Rear end of a servo motor, carrying bearing, brake, encoder and sockets. Depths run rearward from the housing joint; x, y from the shaft, seen from behind.

- Housing: 102 mm wide, 100 mm high, corners hollowed for M8 mounting screws on a 115 mm circle. Bore 91 H7, O-ring cord 1.5 mm. M4 tie screws at ±28, ±41, heads bearing at 26 mm.
- Bearing 40 x 12 mm, from 6 mm, plus a 0.2 mm shim. Loads: 372 N radial, 360 N rearward.
- Brake, 83 mm across, rear face at 7 mm. It clamps the bearing's ring and holds 9 Nm. M3 screws on a 77 mm circle at 25°, 145°, 265°. The stator's leads pass it in a channel at 55°, beside its own; together they lie 29.5 to 41.5 mm from the shaft.
- Encoder arm: M3 at ±25, 0, depth 22.
- Sockets: centres x ±12.5, depth 10.5, seat y 49.5; M2 screws in 15.5 mm squares, 9.5 mm lead bushes. Power and signal leads need a screen between them.
- Earth: M4 at 27, −27, depth 18.5.
- Cable clips: M3 at ±40, 4, depth 16.
- Cover: depth 32, M3 at ±41, 28 and ±42, −27.
- Splashing water, 100 °C.
- 20,000 yearly.

So many seats at different depths suit a die casting, in A380. One wall, 3.8 mm thick, carries both brake and bearing. I turn the register, the brake's face and the bearing bore in one chucking, because they set the shaft's axis and the brake's position.

The wall's front face lies at 7 mm, so the bearing's outer ring stands 1 mm proud. It centres the brake, which clamps it through the shim against a lip at 18.2 mm. That lip takes the rearward thrust.

Behind the wall is an open chamber for encoder and wiring, with sides about 4 mm thick and bosses at the screws. The top is thicker, 7.5 mm, since the M2 threads of the sockets go into it. A cast rib between the sockets' lead holes screens the signal leads from the power leads.

The chamber and the socket seats stay unpainted, so that the earth lug and the sockets touch bare metal. An O-ring groove in the register keeps water out at the housing.

CAD program (CadQuery, mm):

```python
"""Rear shield."""

import cadquery as cq
from math import cos, radians, sin, sqrt, tan

FRAME = 100
MOUNT_CIRCLE = 115
HALF = FRAME / 2
MOUNT_XY = MOUNT_CIRCLE / 2 * cos(radians(45))
SHIELD_Z = 117
COVER_Z = 149
SHIELD_L = COVER_Z - SHIELD_Z
BULGE_R, SIDE_LEAN, LOBE, HOLLOW_R, TOP_FLAT = 51, 11.5, 31.5, 7, 27
LABEL_X, RAMP_L, PAD_Y = 49.4, 17, 49.5
DRAFT, CORE_DRAFT, STOCK = 1, 2, 0.5  # on the die castings
BORE, REGISTER_L, REGISTER_PLAY = 91, 6, 0.04
SHIELD_WALL, PAD_WALL = 4.2, 7.5
SEAL_DEPTH = 1.2
SEAL_W = 2
SEAL_AT = 3
TIE_X = 28
TIE_Y = 41
TIE_SEAT = 26
TIES = [(i * TIE_X, j * TIE_Y) for i, j in ((1, 1), (-1, 1), (-1, -1), (1, -1))]
COVER_SCREWS = [(way * x, y) for x, y in ((TIE_Y, TIE_X), (42, -27)) for way in (1, -1)]  # the cover fits one way only
COVER_TAP = 7
POST_TAP = 7
BASE_TAP = 4.5
CLIP_TAP = 6
PITCH = {2: 0.4, 3: 0.5, 4: 0.7}
REAR_BEARING = (17, 40, 12, 24.4, 24.9)
H6 = 0.008
REAR_SEAT = REAR_BEARING[1] + H6
WALL_AT, WALL_T, BOSS_D, LIP_D, LIP_END = 7, 3.8, 49, 35, 20  # the rear shield's wall
RING_PROUD = 1
WALL_Z = SHIELD_Z + WALL_AT
REAR_Z = WALL_Z - RING_PROUD
RING_Z = REAR_Z + REAR_BEARING[2]
SHIM_T = 0.2
LIP_AT = RING_Z + SHIM_T - SHIELD_Z
BRAKE_D = 83
BRAKE_PCD = 77
LEAD_HOLE_R = 32
CHANNEL_ANGLE = 55
POST_X = 25
POST_TOP = 22
EARTH_AT = (27, -27)
EARTH_TOP = 18.5
EARTH_TAP = 8
CLIP_X = 40
CLIP_Y = 4
CLIP_TOP = 16
CLIPS = [(CLIP_X, CLIP_Y), (-CLIP_X, CLIP_Y)]
SCREEN_T = 3.4
SCREEN_Y = 22.5
SCREEN_TOP = 30
SOCKET_X = 12.5
SOCKET_AT = 10.5
BASE_PITCH = 15.5
BUSH_D = 9.5
BUSH_HEAD = 11.5
BUSH_HEAD_T = 1.2
PASSAGE_L = 18
SHIELD_BORE = [(REAR_SEAT + 1, WALL_AT), (REAR_SEAT, WALL_AT + 0.5), (REAR_SEAT, LIP_AT),
               (LIP_D, LIP_AT), (LIP_D, LIP_END + 1)]
BRAKE_FACE = [(BRAKE_D + 1.4, WALL_AT - 1), (BRAKE_D + 0.6, WALL_AT)]


def turn(point, angle):
    a = radians(angle)
    return point[0] * cos(a) - point[1] * sin(a), point[0] * sin(a) + point[1] * cos(a)


def circle_of(radius, count, start=0):
    return [turn((radius, 0), start + k * 360 / count) for k in range(count)]


def square_of(pitch, x=0, y=0):
    return [(x + u, y + v) for u, v in circle_of(pitch / sqrt(2), 4, 45)]


SPACER_ANGLE = CHANNEL_ANGLE + 60
BRAKE_SCREWS = circle_of(BRAKE_PCD / 2, 3, SPACER_ANGLE + 30)


def shape(points):
    """A closed wire through the points, with the corners that have a radius rounded."""
    wire = cq.Wire.makePolygon([cq.Vector(p[0], p[1], 0) for p in points], close=True)
    for p in points:
        if len(p) > 2:
            corner = cq.Vector(p[0], p[1], 0)
            nearest = min(wire.Vertices(), key=lambda v: (v.Center() - corner).Length)
            wire = wire.fillet2D(p[2], [nearest])
    return wire


def turned(section):
    """A solid of revolution about Z from (diameter, z) points."""
    wire = shape([(d / 2, *rest) for d, *rest in section]).moved(cq.Location(cq.Plane.XZ()))
    return cq.Workplane("XZ").add(wire).toPending().revolve(360, (0, 0, 0), (0, 1, 0))


def holes(plane, places, d, depth, taper=0):
    """Holes into the face whose outward normal the plane has."""
    return plane.pushPoints(places).circle(d / 2).extrude(-depth, taper=taper)


def tapped(plane, places, d, depth):
    return holes(plane, places, d, depth).union(holes(plane, places, d - PITCH[d], depth + 3 * PITCH[d]))


def back(z):
    return cq.Workplane("XY", origin=(0, 0, z))


def pins(z, places, d, height):
    """Drafted pins that stand up from z: bosses, or the cores of holes in the front."""
    return back(z).pushPoints(places).circle(d / 2).extrude(height, taper=CORE_DRAFT)


def register(d, face, way):
    """A centring step from its tip to the joint face."""
    d, tip = d - REGISTER_PLAY, face + way * REGISTER_L
    return [(d - 1, tip), (d, tip - way), (d, face)]


def outline(pad):
    """The casing: flat top, bulged sides, corners hollowed for the mounting screws. pad, 0 to 1, raises the label flats."""
    apex, lean, wall = BULGE_R / cos(radians(SIDE_LEAN)), tan(radians(SIDE_LEAN)), MOUNT_XY - HOLLOW_R
    side = apex - LOBE * lean
    low = side + pad * (LABEL_X - side)
    right = [((apex - HALF) / lean, -HALF), (LOBE, -side), (wall, 2 - side), (wall, -wall, HOLLOW_R), (low - 2, -wall), (low, -LOBE),
             (LABEL_X, -12.5),
             (apex, 0, BULGE_R), (side, LOBE), (side - 2, wall), (wall, wall, HOLLOW_R), (wall, side - 0.5), (TOP_FLAT, HALF)]
    return right + [(-x, *rest) for x, *rest in reversed(right)]


def inset(wire, amount):
    return wire.offset2D(-amount, "intersection")[0]


def raised(wire, z):
    return wire.moved(cq.Location((0, 0, z)))


def chamber():
    """The mouth of the encoder chamber: an even wall, with a boss at each screw."""
    top = PAD_Y - PAD_WALL
    tools = [cq.Face.makeFromWires(shape([(-70, top), (70, top), (70, 70), (-70, 70)]))]
    for places, d in ((TIES, 11.5), (COVER_SCREWS, 10)):
        for x, y in places:
            circle = cq.Wire.makeCircle(d / 2, cq.Vector(x, y, 0), cq.Vector(0, 0, 1))
            tools.append(cq.Face.makeFromWires(circle))
    mouth = cq.Face.makeFromWires(inset(shape(outline(1)), SHIELD_WALL)).cut(*tools).clean().Faces()[0]
    corners = [v for v in mouth.Vertices() if min(abs(v.X), abs(v.Y)) > 20]
    return mouth.fillet2D(1.5, corners).outerWire()


def chamber_core(floor, tail):
    """The drafted core of the encoder chamber: one half, mirrored."""
    mouth = chamber()
    bottom = inset(mouth, (tail - floor) * tan(radians(1.5)))
    core = cq.Solid.makeLoft([raised(mouth, tail), raised(bottom, floor)], True)
    half = back(0).center(-FRAME / 2, 0).rect(FRAME, 2 * FRAME).extrude(2 * SHIELD_L)
    return cq.Workplane(obj=core).intersect(half).mirror("YZ", union=True)


def lead_slots():
    """Through the wall under each socket, and in line with the brake's channel."""
    top = WALL_AT + WALL_T + 1
    socket_slot = cq.Sketch().rect(16, 14.4).vertices().fillet(2)
    channel_slot = cq.Sketch().rect(15, 10).vertices().fillet(3)
    sockets = (
        back(top)
        .pushPoints([(SOCKET_X, 34), (-SOCKET_X, 34)])
        .placeSketch(socket_slot)
        .extrude(-WALL_T - 5, taper=3)
    )
    channel = (
        back(top)
        .pushPoints([(LEAD_HOLE_R + 2.5, 0)])
        .placeSketch(channel_slot)
        .extrude(-WALL_T - 4, taper=3)
        .rotate((0, 0, 0), (0, 0, 1), CHANNEL_ANGLE)
    )
    return sockets.union(channel)


def shield_casting():
    lean, floor, nose, tail = tan(radians(DRAFT)), WALL_AT + WALL_T, -REGISTER_L - STOCK, SHIELD_L + STOCK
    widest = raised(shape(outline(1)), RAMP_L)
    ramp = cq.Solid.makeLoft([raised(inset(shape(outline(0)), RAMP_L * lean), -STOCK), widest], True)
    casing = cq.Solid.extrudeLinear(widest, [], cq.Vector(0, 0, tail - RAMP_L), DRAFT)
    shield = (
        cq.Workplane(obj=ramp)
        .union(cq.Workplane(obj=casing))
        .union(turned([(0, nose), (BORE + 0.8, nose), (BORE + 1.2, 0), (0, 0)]))
        # brake room
        .cut(turned([(0, nose), (BORE - 5.2, nose), (BORE - 6.4, WALL_AT - STOCK, 1), (0, WALL_AT - STOCK)]))
        .cut(chamber_core(floor, tail))
    )
    shield = shield.edges().filter(lambda e: abs(e.Center().z - floor) < 0.1).fillet(0.8)

    screen_l = PAD_Y - PAD_WALL / 2 - SCREEN_Y
    shield = (
        shield
        .union(turned([(0, floor), (BOSS_D + 2, floor), (BOSS_D, floor + 1), (BOSS_D - 0.6, LIP_END), (0, LIP_END)]))  # bearing hub
        .union(pins(floor, circle_of(POST_X, 2), 8, POST_TOP + STOCK - floor))  # for the torque arm
        .union(pins(floor, [EARTH_AT], 10, EARTH_TOP + STOCK - floor))
        .union(pins(floor, CLIPS, 7.5, CLIP_TOP - floor))
        .union(
            back(floor)
            .center(0, SCREEN_Y + screen_l / 2)
            .rect(SCREEN_T, screen_l)
            .extrude(SCREEN_TOP - floor, taper=CORE_DRAFT)
        )
    )

    seat = LIP_AT - STOCK
    # Cores out the rim beside the lobes
    rim_pockets = [turn((43.7, way * 21), side) for side in (0, 180, 270) for way in (1, -1)]
    return (
        shield
        .cut(turned([(0, 0), (REAR_BEARING[1] - 0.3, 0), (REAR_BEARING[1] - 1.4, seat, 0.8), (LIP_D - 0.8, seat), (LIP_D - 1.2, LIP_END), (0, LIP_END)]))
        .cut(lead_slots())
        .cut(holes(back(tail), TIES, 4.2, tail - RAMP_L - 1, CORE_DRAFT))  # cored leads for the drills
        .cut(holes(back(EARTH_TOP + STOCK), [EARTH_AT], 3.1, EARTH_TAP + 2, CORE_DRAFT))
        .cut(holes(back(POST_TOP + STOCK), circle_of(POST_X, 2), 2.4, POST_TAP + 1.5, CORE_DRAFT))
        .cut(pins(-STOCK, TIES, 4.2, RAMP_L - 2))
        .cut(pins(-STOCK, COVER_SCREWS, 6, tail - COVER_TAP))
        .cut(pins(-STOCK, [(24.2, 45.5), (-24.2, 45.5)], 3.2, floor))
        .cut(pins(-STOCK, rim_pockets, 4.4, WALL_AT + 1))
    )


pad = cq.Workplane(cq.Plane((0, PAD_Y, SOCKET_AT), (1, 0, 0), (0, 1, 0)))
shield = (
    shield_casting()
    .cut(turned([(0, -9), (0, WALL_AT), *BRAKE_FACE[::-1], (BRAKE_FACE[0][0], -REGISTER_L), *register(BORE, 0, -1), (150, 0), (150, -9)]))
    # seal groove
    .cut(back(-SEAL_AT).circle((BORE + 1) / 2).circle(BORE / 2 - SEAL_DEPTH).extrude(SEAL_W / 2, both=True))
    .cut(turned([(0, WALL_AT), *SHIELD_BORE, (0, LIP_END + 1)]))
    .cut(back(SHIELD_L).rect(150, 150).extrude(5))
    .cut(holes(back(POST_TOP + STOCK), circle_of(POST_X, 2), 10, STOCK))
    .cut(holes(back(EARTH_TOP + STOCK), [EARTH_AT], 10, STOCK))  # faced bare for the earth lug
    .cut(pad.rect(150, 150).extrude(5))
    .cut(holes(back(SHIELD_L), TIES, 4.5, SHIELD_L))
    .cut(holes(back(SHIELD_L), TIES, 7.5, SHIELD_L - TIE_SEAT))
    .cut(holes(back(WALL_AT + WALL_T), BRAKE_SCREWS, 3.4, WALL_T))
    .cut(holes(back(SHIELD_L), COVER_SCREWS, 3, COVER_TAP))
    .cut(tapped(back(POST_TOP), circle_of(POST_X, 2), 3, POST_TAP))
    .cut(tapped(back(EARTH_TOP), [EARTH_AT], 4, EARTH_TAP))
    .cut(tapped(back(CLIP_TOP), CLIPS, 3, CLIP_TAP))
    .cut(holes(pad, circle_of(SOCKET_X, 2), BUSH_D, PASSAGE_L))
    .cut(holes(pad, circle_of(SOCKET_X, 2), BUSH_HEAD, BUSH_HEAD_T))
)
for x in (SOCKET_X, -SOCKET_X):
    shield = shield.cut(tapped(pad, square_of(BASE_PITCH, x), 2, BASE_TAP))

result = shield
```
